Strip heaters warm a vacuum chamber from outside. Each is pressed on three aluminium heat spreaders by three clamps, one on each, and this brief covers the clamp. Sizes are from the chamber's wall and the heater's centre line.

- The heater is 60 mm wide. Its outer face is 7 mm from the wall.
- Two M6 studs stand 33.5 mm above and below the centre line and end 16 mm from the wall. Their nuts are 6 mm high, with 14.2 mm flanges.
- Pressure must reach across the heater's width, not only its edges.
- With the nuts slackened, the heater must slide out lengthwise.
- Insulation begins 20.5 mm from the wall. Stiffening hoops leave 83.8 mm along the heater, and other fittings start 53 mm above its centre line.
- The heater reaches about 300 °C, an estimate still to be tested. No paint or plating is allowed.
- Six go in each oven, so 3,600 a year.

A flat strip pulled down at two studs would bow and press only on the heater's edges. I therefore fold both long sides outward to make a channel 50 mm wide and 10 mm high. This raises the second moment of area from 50 x 1.5³ / 12 = 14 mm⁴ to about 640 mm⁴.

The material is 1.5 mm stainless 304, laser cut and bent. At 300 °C it keeps over half of its yield strength and about nine tenths of its stiffness, and it needs no coating. The thickness also suits the studs: 7 + 1.5 + 6 = 14.5 mm, so each nut is fully on its thread with 1.5 mm to spare.

The flanges point away from the heater. Its way out stays smooth, and the folds end 17 mm from the wall, 3.5 mm short of the insulation.

At 88 mm long, the brace has 7 mm of metal beyond each hole. The holes are 7 mm, which gives welded M6 studs 0.5 mm of play all round.

The part in OpenSCAD (millimetres):

```openscad
// Brace. Z = 0 is its face on the heater, 7 mm from the chamber's wall, and Z points away from the wall.
// Y runs up from the heater's centre line.

$fn = 96;

BASE_T = 1.5;
HEATER_W = 60;
BRACE_W = 50;
BRACE_L = 88;
HEATER_STUDS = [for (s = [-1, 1]) s * (HEATER_W / 2 + 3.5)];  // a heater slides in between its studs
eps = 0.01;

// Upright rectangle with its two lower corners rounded.
module round_bottom(half, bottom, top, r) {
    hull() {
        for (x = [-1, 1] * (half - r))
            translate([x, bottom + r]) circle(r);
        translate([-half, bottom + r]) square([2 * half, top - bottom - r]);
    }
}

// Section of a U: half its outside width, the height of its tips and its thickness.
// The inside radius is one thickness.
module channel(half, tips, t) {
    difference() {
        round_bottom(half, 0, tips, 2 * t);
        round_bottom(half - t, t, tips + eps, t);
    }
}

module brace() {
    difference() {
        rotate([90, 0, 0])
            linear_extrude(BRACE_L, center = true)
                channel(BRACE_W / 2, 10, BASE_T);
        for (y = HEATER_STUDS)
            translate([0, y, -eps]) cylinder(r = 3.5, h = BASE_T + 2 * eps);
    }
}

brace();
```
